A sprung caster needs a rod that keeps its coil spring straight, limits the travel both ways and lets the wheel's height be set. It is welded into a 12.3 mm hole in the fork's 8 mm crown; measure down from the crown's underside. The spring has a 23 mm bore and pushes with about 290 N at rest. It stands on a seat 10 mm thick, whose top is then 89 mm down, with a slot 19 mm long and 14 mm wide for the rod. The seat swings up about a pivot 60 mm to one side and 92 mm down, and must stop at 13.5°. An M12 washer and locknut, 17 mm together, hold it from below. In a hard stop it lands with an estimated 5.2 kN. The floor is 186 mm down. One per robot base, five a year.

Guide, upper stop and height adjuster lie on one axis, so one turned rod serves for all three. It is S235 because it is welded to the crown.

Inside the spring it is 18 mm thick, which leaves 2.5 mm all round. Below, it is 12 mm and passes through the seat's slot. The step between them is the upper stop. At 13.5° the tilted seat meets the step's outer edge 72.4 mm below the crown, so the step is there, coned by the same 13.5° to match the seat.

The cone meets the tilted seat along one line, about 2 mm long between the slot's end and the step's edge. 5.2 kN will flatten S235 there, so the edge must be checked for dents after the first hard stops.

An M12 thread runs from 94 mm to the end at 120 mm, so the nut has room to set the wheel's height. A 5 mm spigot enters the crown and leaves 3 mm above it for the weld.

The model, in build123d:

```python
"""Spring guide, standing on the z axis.

z runs up from the floor, so the crown's underside is at 186.
The sideways places of the pivot and the spring are measured from the caster's swivel axis.
"""

from math import cos, radians, tan
from build123d import *

FORK_TOP = 194
CROWN_T = 8
CROWN_UNDER = FORK_TOP - CROWN_T
SWING_PIVOT = (-105, 94)
SWING_TURN = 13.5
CASTER_SPRING_Y = -45
SEAT_TOP = 97
GUIDE_D = 18
GUIDE_SHANK = 12
BUMP_Z = SWING_PIVOT[1] + (SEAT_TOP - SWING_PIVOT[1]) / cos(radians(SWING_TURN)) + (CASTER_SPRING_Y + GUIDE_D / 2 - SWING_PIVOT[0]) * tan(radians(SWING_TURN))
BUMP_CONE = (GUIDE_D - GUIDE_SHANK) / 2 * tan(radians(SWING_TURN))  # the guide's shoulder slopes like the seat that lands on it
GUIDE = [(GUIDE_SHANK, 66, 1.2), (GUIDE_SHANK, BUMP_Z - BUMP_CONE), (GUIDE_D, BUMP_Z), (GUIDE_D, CROWN_UNDER), (GUIDE_SHANK, CROWN_UNDER), (GUIDE_SHANK, FORK_TOP - 3, 0.5)]


def chamfered(line, inside=False):
    """The points of a turned contour, with its chamfers broken."""
    ends = (line[0][0] + (9 if inside else -9), line[0][1]), (line[-1][0] + (9 if inside else -9), line[-1][1])
    row, points = [ends[0], *line, ends[1]], []
    for before, corner, after in zip(row, row[1:], row[2:]):
        if len(corner) == 2:
            points.append(corner)
            continue
        for other in (before, after):
            way = Vector((other[0] - corner[0]) / 2, other[1] - corner[1]).normalized() * corner[2]
            points.append((corner[0] + 2 * way.X, corner[1] + way.Y))
    return points


def half_section(outside, inside=None):
    """What is revolved about z."""
    back = chamfered(inside, True) if inside else [(0, outside[0][1]), (0, outside[-1][1])]
    with BuildSketch(Plane.XZ) as sketch:
        Polygon(*[(d / 2, z) for d, z in chamfered(outside) + back[::-1]], align=None)
    return sketch.sketch


outside = GUIDE
inside = None

with BuildPart() as part:
    revolve(half_section(outside, inside), Axis.Z)

result = part.part
```
